Design the body of a disposable gravity sieve for cell samples. Datum: the vertical axis and the plane of the tube's rim.

- Filter: woven nylon disc, 24.4 mm across, 0.08 mm thick, on the axis, its underside 13.6 mm below the rim. Hold its whole edge without a leak; leave 300 mm² clear and room for 6 mL above.
- Tube: bore 27 to 28 mm, 31 to 32 mm over the thread. Rest on the rim and let air out across it.
- Funnel: 26.5 mm straight socket; must grip.
- Well: 35 mm wide, 17 mm deep; hang from its edge, clear of the floor.
- Dish: leave 1 mm or more beneath for draining.
- Another body like this plugs in on top at any angle and parts at 2 to 8 N.
- Loads: 10 N through the filter; 3 N by hand anywhere, on a tube.
- Sterile, 2 to 40 °C, gamma 25 to 40 kGy, 70% ethanol.
- 1,000,000 a year, from tools that open in a straight line.

Five mating sizes set this shape. It is one injection moulding in radiation-stabilised medical polypropylene, formed round the disc so that melt locks through the weave. The foot covers the disc for 1.2 mm above and 0.8 mm below, leaving a 22 mm opening, or 380 mm².

Four tapered ribs span 26.65 mm at the flange: free in the tube, tight in the funnel. They run on as 1.5 mm feet. The collar's band is 0.15 mm tight on the ribs of the body above, and a ledge stops its feet.

Under the flange, four ribs 0.8 mm high keep an air gap over the tube's rim. The skirt is 32.4 mm inside at its root, to clear the thread, and 34.6 mm over its grip ribs, to clear the well. Its open side lets air out. A tab and two lobes reach past the well's edge; a full ring would close the well. The tool parts at the flange's underside, and the upright faces have draft along the pull, so no slides are needed.

The model, in CadQuery:

```python
"""Frame. Z points up from the soles of the feet; the plane of the tube's rim is at z = 15.9."""

import cadquery as cq
from math import acos, cos, radians, sin, sqrt, tan

DRAFT = 0.5
EDGE_R = 0.25
LEAD_IN = 0.5
FOOT_H = 1.5
SKIRT_Z = 3.5
FLANGE_Z = 16.7
FLANGE_T = 1.1
COLLAR_H = 3.9
LEDGE_Z = FLANGE_Z + FLANGE_T
TOP_Z = LEDGE_Z + COLLAR_H
CUP_D, CUP_BORE, BORE_DRAFT = 25.2, 23.2, 1
COLLAR_D, COLLAR_MOUTH = 29, 27.3
LEDGE_R = 0.4
STACK_H, STACK_PRESS = 2.4, 0.15  # the collar's band grips a stacked strainer's ribs, tight on the diameter
FLANGE_D = 34.2
TAB_ANGLE, TAB_REACH, TAB_R, TAB_BLEND = 180, 25.8, 6.6, 8
LOBE_ANGLE, LOBE_REACH, LOBE_R, LOBE_BLEND = 120, 21.2, 5.7, 6
SKIRT_BORE = 32.4  # clears the 31 to 32 thread of a 50 mL conical tube
SKIRT_FLARE = 1.5  # height of its lead-in
SKIRT_END, SKIRT_LEAN = 146, 6
CORNER_ANGLE, CORNER_R = 132, 8.5
GRIP_PITCH, GRIP_R, GRIP_H = 9, 1.3, 0.2  # the grip ribs clear the 35 well
GRIP_LENGTHS = [7, 7.5, 8, 8.5, 9, 9.5, 10, 10, 10, 9.5, 8.5, 8, 7.5, 7.5, 7.5, 7.5]
SPACERS, SPACER_ANGLE, SPACER_D = 4, 45, 1.8  # their upper diameter
SOCKET_BORE, SOCKET_PRESS = 26.5, 0.15  # the funnel's socket, and the ribs' grip that carries it
SPACER_SPAN = SOCKET_BORE + SOCKET_PRESS  # free in the 27 to 28 bore of a 50 mL conical tube
VENT_W = 0.6
VENT_H = 0.8  # air gap over the tube's rim
MESH_D = 24.4
MESH_T = 0.08
MESH_Z = FOOT_H + 0.8
SEAT_BORE, SEAT_H = 22, 3  # the cup's wall thickens toward the mesh
LIP_BORE = 22.8


def lean(height, angle=DRAFT):
    return height * tan(radians(angle))


def nearest(*point):
    return cq.selectors.NearestToPointSelector(point)


def make_filter_mesh():
    """Woven nylon cloth with 40 µm openings, 26% open."""
    return cq.Workplane("XY").circle(MESH_D / 2).extrude(MESH_T)


def ear(angle, reach, radius, blend):
    """The ends of the arcs of a round end, blended into the flange on both sides, counterclockwise."""
    centre, outer = reach - radius, FLANGE_D / 2 + blend
    half = acos((outer**2 + centre**2 - (radius + blend) ** 2) / (2 * outer * centre))
    share = radius / (radius + blend)
    x, y = FLANGE_D / 2 * cos(half), FLANGE_D / 2 * sin(half)
    tip_x, tip_y = centre + (outer * cos(half) - centre) * share, outer * sin(half) * share
    c, s = cos(radians(angle)), sin(radians(angle))
    return [(c * u - s * v, s * u + c * v) for u, v in ((x, -y), (tip_x, -tip_y), (tip_x, tip_y), (x, y))]


def grip_rib(length):
    """A round-ended rod that hangs from z = 0 and stands out of the skirt for that length."""
    tip = GRIP_R - lean(length)
    end = length + tip / 2
    return (
        cq.Workplane("XZ")
        .moveTo(0, -end)
        .lineTo(0, 0)
        .lineTo(GRIP_R, 0)
        .lineTo(tip, tip - end)
        .threePointArc((tip * sqrt(0.5), tip - end - tip * sqrt(0.5)), (0, -end))
        .close()
        .revolve()
    )


def skirt():
    """The ribbed outer wall, open opposite the tab, where the air leaves."""
    r, depth = FLANGE_D / 2, FLANGE_Z - SKIRT_Z
    end = r * sin(radians(SKIRT_END - CORNER_ANGLE))
    wall = cq.Workplane("XY", origin=(0, 0, FLANGE_Z)).circle(r).extrude(-depth, taper=DRAFT)
    for i, length in enumerate(GRIP_LENGTHS):
        rib = grip_rib(length).translate((r + GRIP_H - GRIP_R, 0, FLANGE_Z))
        wall = wall.union(rib.rotate((0, 0, 0), (0, 0, 1), TAB_ANGLE + (i + 0.5) * GRIP_PITCH))

    root = (SKIRT_BORE / 2, FLANGE_Z)
    throat = (SKIRT_BORE / 2 + lean(depth - SKIRT_FLARE), SKIRT_Z + SKIRT_FLARE)
    inside = (
        cq.Sketch()
        .polygon(
            [(0, SKIRT_Z), (SKIRT_BORE / 2 + LEAD_IN, SKIRT_Z), throat, root, (0, FLANGE_Z), (0, SKIRT_Z)]
        )
        .vertices(nearest(*root))
        .fillet(EDGE_R)
        .reset()
    )
    wall = wall.cut(cq.Workplane("XZ").placeSketch(inside).revolve())

    # One half, with its end cut to shape, then mirrored
    wall = wall.cut(cq.Workplane("XY").box(2 * FLANGE_D, FLANGE_D, FLANGE_Z, centered=(True, False, False)))
    corner = (end - lean(depth, SKIRT_LEAN), SKIRT_Z)
    opening = (
        cq.Sketch()
        .polygon(
            [(-r / 2, 0), (r, 0), (r, FLANGE_Z), (end, FLANGE_Z), corner, (-r / 2, SKIRT_Z), (-r / 2, 0)]
        )
        .vertices(nearest(*corner))
        .fillet(CORNER_R)
        .reset()
    )
    wall = wall.cut(
        cq.Workplane("YZ")
        .placeSketch(opening)
        .extrude(FLANGE_D)
        .rotate((0, 0, 0), (0, 0, 1), TAB_ANGLE + CORNER_ANGLE)
    )
    return wall.mirror("XZ", union=True)


def bore():
    """The room above the mesh: seat, cup, ledge, and the collar with its gripping band and bell mouth."""
    seat = (CUP_BORE / 2 + lean(SEAT_H, BORE_DRAFT), MESH_Z + SEAT_H)
    brink = (CUP_BORE / 2 + lean(LEDGE_Z - MESH_Z, BORE_DRAFT), LEDGE_Z)
    band = (SPACER_SPAN - STACK_PRESS) / 2 - lean(FLANGE_Z)
    root, throat, mouth = (band, LEDGE_Z), (band + lean(STACK_H), LEDGE_Z + STACK_H), (COLLAR_MOUTH / 2, TOP_Z)
    outline = (
        cq.Workplane("XY")
        .polyline([mouth, (0, TOP_Z), (0, MESH_Z), (SEAT_BORE / 2, MESH_Z), seat, brink, root])
        .lineTo(*throat)
        .tangentArcPoint(mouth, relative=False)
        .close()
    )
    half = cq.Sketch().face(outline.val())
    for corner, radius in ((seat, SEAT_H), (brink, LEDGE_R), (root, EDGE_R)):
        half = half.vertices(nearest(*corner)).fillet(radius).reset()
    return cq.Workplane("XZ").placeSketch(half).revolve()


# Flange with tab and lobes
ends = (
    ear(TAB_ANGLE - LOBE_ANGLE, LOBE_REACH, LOBE_R, LOBE_BLEND)
    + ear(TAB_ANGLE, TAB_REACH, TAB_R, TAB_BLEND)
    + ear(TAB_ANGLE + LOBE_ANGLE, LOBE_REACH, LOBE_R, LOBE_BLEND)
)
outline = (
    cq.Workplane("XY", origin=(0, 0, FLANGE_Z))
    .moveTo(*ends[-1])
    .threePointArc((FLANGE_D / 2, 0), ends[0])
)
for point in ends[1:]:
    outline = outline.tangentArcPoint(point, relative=False)
frame = outline.close().extrude(FLANGE_T, taper=2 * DRAFT).faces(">Z").edges().fillet(EDGE_R)

# Collar
frame = frame.union(
    cq.Workplane("XY", origin=(0, 0, TOP_Z)).circle(COLLAR_D / 2).extrude(-COLLAR_H, taper=-DRAFT)
)
frame = frame.edges(nearest(0, 0, LEDGE_Z)).fillet(EDGE_R)

# Cup
frame = frame.union(
    cq.Workplane("XY", origin=(0, 0, FOOT_H)).circle(CUP_D / 2).extrude(FLANGE_Z - FOOT_H, taper=-DRAFT)
)
frame = frame.edges(nearest(0, 0, FOOT_H)).fillet(LEAD_IN)
frame = frame.edges(nearest(0, 0, FLANGE_Z)).fillet(EDGE_R)

# Spacer ribs and feet
frame = frame.union(
    cq.Workplane("XY", origin=(0, 0, FLANGE_Z))
    .polarArray((SPACER_SPAN - SPACER_D) / 2, SPACER_ANGLE, 360, SPACERS)
    .circle(SPACER_D / 2)
    .extrude(-FLANGE_Z, taper=DRAFT)
)
frame = frame.faces("<Z").edges().fillet(LEAD_IN)

# Vent ribs, in line with the spacer ribs, from the cup to the skirt
frame = frame.union(
    cq.Workplane("XY", origin=(0, 0, FLANGE_Z))
    .polarArray(CUP_D / 2, SPACER_ANGLE, 360, SPACERS)
    .rect((SKIRT_BORE - CUP_D + VENT_W) / 2, VENT_W, centered=(False, True))
    .extrude(-VENT_H, taper=4 * DRAFT)
)
frame = frame.union(skirt())

# Bore above and below the mesh, and the seam that the mesh fills
frame = frame.cut(bore()).faces(">Z").edges().fillet(EDGE_R)
frame = frame.cut(
    cq.Workplane("XY", origin=(0, 0, MESH_Z)).circle(LIP_BORE / 2).extrude(-MESH_Z, taper=-BORE_DRAFT)
)
frame = frame.cut(make_filter_mesh().translate((0, 0, MESH_Z)))

result = frame
```
